A robot tool's wrist turns on this pin through 90°, about a million times between overhauls. It sits in 8 mm holes in the two ears of a fork. Measured from the fork's middle, the left ear runs from 17.5 to 27.5 mm and is open outside; the right ear starts at 17.5 mm, and its hole ends blind at 24.5 mm. The hub between them has two PTFE-lined bushes for an 8 mm f7 shaft, each with 8.5 mm of barrel centred 12.1 mm from the middle. An M4 set screw comes up through the left ear at 22.5 mm. Pressed against an end stop, the hub loads the left bush with up to 480 N and the right one with 330 N. It must come out to the left for service. Yearly need: 300.

The open left ear and the blind right one fix the length at 52 mm. I turn the pin from stainless 303 and grind it to f7, about 7.97 mm, for the lined bushes.

The left bush's 480 N act 10.4 mm from the middle of the left ear. Even if that ear took them all, the bending stress would be 480 × 10.4/49.7 = 100 N/mm², well below this steel's yield strength.

Where the set screw bears, a neck of 7 mm diameter and 4 mm width holds the pin endways. It also keeps the screw's burr below the running diameter, so the pin can still be drawn. An M4 thread, 7 mm deep in the left end, takes a screw to pull it. Chamfers of 0.5 mm lead it through the bushes.

The part in CadQuery (millimetres):

```python
"""Pivot pin, from its right end, which lies 24.5 mm right of the fork's middle; z points left."""

import cadquery as cq

G18 = 9.73  # G1/8 port, ISO 228
PITCH = {2: 0.4, 3: 0.5, 4: 0.7, 5: 0.8, 6: 1, 8: 1.25, G18: 0.907, 10: 1, 12: 1, 14: 1}
TAP_DRILL = {3: 2.5, 4: 3.3, 5: 4.2, 6: 5, G18: 8.8}
RUN_OUT = 2.5  # pitches of drilled hole under a blind thread
POINT = 0.3  # height of a 118 degree drill point, in diameters
RUN_FIT = 0.03  # by which the pin is ground under its 8 mm holes
LEAD_IN = 0.5
EAR_OUT = 27.5
PIVOT_D = 8
PIVOT_END = 24.5
PIVOT_SCREW_X = -22.5  # set screw under the left ear
PIVOT_L, PIVOT_NECK_D, PIVOT_NECK, PIVOT_PULL = EAR_OUT + PIVOT_END, 7, 4, 7  # neck for the set screw; M4 thread to draw the pin


def drilled(body, top, d, depth):
    """A hole down the z axis that ends in the drill's point."""
    drill = (
        cq.Workplane("XZ")
        .polyline([(0, top), (d / 2, top), (d / 2, top - depth), (0, top - depth - POINT * d)])
        .close()
        .revolve(360, (0, 0), (0, 1))
    )
    return body.cut(drill)


def tapped(body, top, m, depth):
    """A blind thread, with its run-out."""
    body = body.cut(cq.Workplane("XY", origin=(0, 0, top)).circle(m / 2).extrude(-depth))
    return drilled(body, top, TAP_DRILL[m], depth + RUN_OUT * PITCH[m])


def groove(body, d, width, z, far):
    """A ring groove between the diameters d and far, about the height z."""
    ring = cq.Workplane("XY", origin=(0, 0, z - width / 2)).circle(far / 2).circle(d / 2).extrude(width)
    return body.cut(ring)


PIVOT_NECK_Z = PIVOT_END - PIVOT_SCREW_X

pin = cq.Workplane("XY").circle((PIVOT_D - RUN_FIT) / 2).extrude(PIVOT_L).edges("%CIRCLE").chamfer(LEAD_IN)
pin = groove(pin, PIVOT_NECK_D, PIVOT_NECK, PIVOT_NECK_Z, PIVOT_D)
pin = tapped(pin, PIVOT_L, 4, PIVOT_PULL)

result = pin
```
